The first gear of a small servo's drive sits on the motor shaft and turns a larger wheel at a third of its speed.

Requirements, measured from the shaft's free end:
- Shaft end: hard, straight knurled over the last 1.2 mm, with 12 ribs, 0.84 mm over the ribs and 0.76 mm between them. A 1 mm shoulder lies behind.
- Mating wheel: 24 teeth, module 0.3, 20°, profile shift −0.5, axis 4.8 mm away. Its face covers the first 0.6 mm.
- The pinion must pass through a 3.41 mm hole when the motor is fitted.
- Peak torque 4.84 mN·m; up to 31,200 rpm at the highest supply voltage; greased, −20 to 60 °C.
- It must never slip on the shaft.
- Quantity: 3,000 a year.

A third of the speed against 24 teeth means 8 teeth at module 0.3. So few would be badly undercut, so I shift the profile by +0.5. That all but removes the undercut and matches the wheel's −0.5 at 4.8 mm centres. The tips are 3.22 mm across and pass the hole with about 0.1 mm a side.

The tooth force is only 4.84 / 1.2 = 4 N, so grip matters more than hardness. I use tempered 42CrMo4 with no further hardening, so that the knurl can bite. It is turned, reamed to 0.8 mm and hobbed. The ribs are then 0.04 mm tight, inside a rim of 0.57 mm under the teeth.

The pinion is 1.2 mm long, twice the mating face, to use the whole knurl. A small countersink at the end that goes on first guides it on to the shaft.

CAD program (FreeCAD, mm):

```python
"""Motor pinion. Origin: the end that goes first on to the shaft."""

import FreeCAD as App
import Part
from FreeCAD import Vector
from math import acos, atan2, cos, degrees, hypot, pi, radians, sin, tan

edge_break = 0.15
pressure_angle, dedendum, root_fillet, flank_points = 20, 1.25, 0.38, 5  # dedendum and fillet in modules
pinion_thinning = 0.01  # the pinions' tips are narrow, so the wheels give most of the backlash
motor_pinion = (0.3, 8, 0.5, 3.22, pinion_thinning)
motor_pinion_l = 1.2
motor_seat_d = 0.8


def polar(r, angle):
    return Vector(r * cos(angle), r * sin(angle), 0)


def toothed(flank, teeth, root_r):
    """The outline of all teeth, with a tooth on +X and round roots. A flank is (radius, half the tooth's angle) from foot to tip."""
    pitch = 2 * pi / teeth
    (foot_r, foot_half), (tip_r, tip_half) = flank[0], flank[-1]
    sides = []
    for side in (-1, 1):
        curve = Part.BSplineCurve()
        curve.interpolate([polar(r, side * half) for r, half in flank])
        sides.append(curve.toShape())
    tip = Part.Arc(polar(tip_r, -tip_half), Vector(tip_r, 0, 0), polar(tip_r, tip_half)).toShape()
    root = Part.Arc(polar(foot_r, foot_half), polar(root_r, pitch / 2), polar(foot_r, pitch - foot_half)).toShape()
    tooth = [sides[0], tip, sides[1], root]
    return Part.Face(Part.Wire([edge.rotated(Vector(0, 0, 0), Vector(0, 0, 1), degrees(k * pitch)) for k in range(teeth) for edge in tooth]))


def root_d(toothing):
    module, teeth, shift, *_ = toothing
    return module * (teeth - 2 * (dedendum - shift))


def gear_outline(toothing):
    """Teeth as the hob leaves them: its rounded tip sweeps the root's fillet, which runs into the involute."""
    module, teeth, shift, tip_d, thinning = toothing
    alpha, pitch_r, round_r = radians(pressure_angle), module * teeth / 2, root_fillet * module
    half_tooth = (pi / 4 + shift * tan(alpha)) * module - thinning / 2
    depth = pitch_r - root_d(toothing) / 2 - round_r
    aside = half_tooth + depth * tan(alpha) + round_r / cos(alpha)
    flank = []
    for k in range(flank_points):
        lean = (pi / 2 - alpha) * k / (flank_points - 1)
        across, out = depth * tan(lean) + round_r * sin(lean), pitch_r - depth - round_r * cos(lean)
        flank.append((hypot(across, out), (aside + depth * tan(lean)) / pitch_r - atan2(across, out)))
    form_r = flank[-1][0]
    for k in range(1, flank_points + 1):
        r = form_r + (tip_d / 2 - form_r) * k / flank_points
        roll = acos(pitch_r * cos(alpha) / r)
        flank.append((r, half_tooth / pitch_r + tan(alpha) - alpha - tan(roll) + roll))
    return toothed(flank, teeth, root_d(toothing) / 2)


pinion = gear_outline(motor_pinion).extrude(Vector(0, 0, motor_pinion_l))
pinion = pinion.cut(Part.makeCylinder(motor_seat_d / 2, motor_pinion_l))
pinion = pinion.cut(Part.makeCone(motor_seat_d / 2 + edge_break / 2, motor_seat_d / 2, edge_break / 2))

result = pinion
Part.show(result)
```
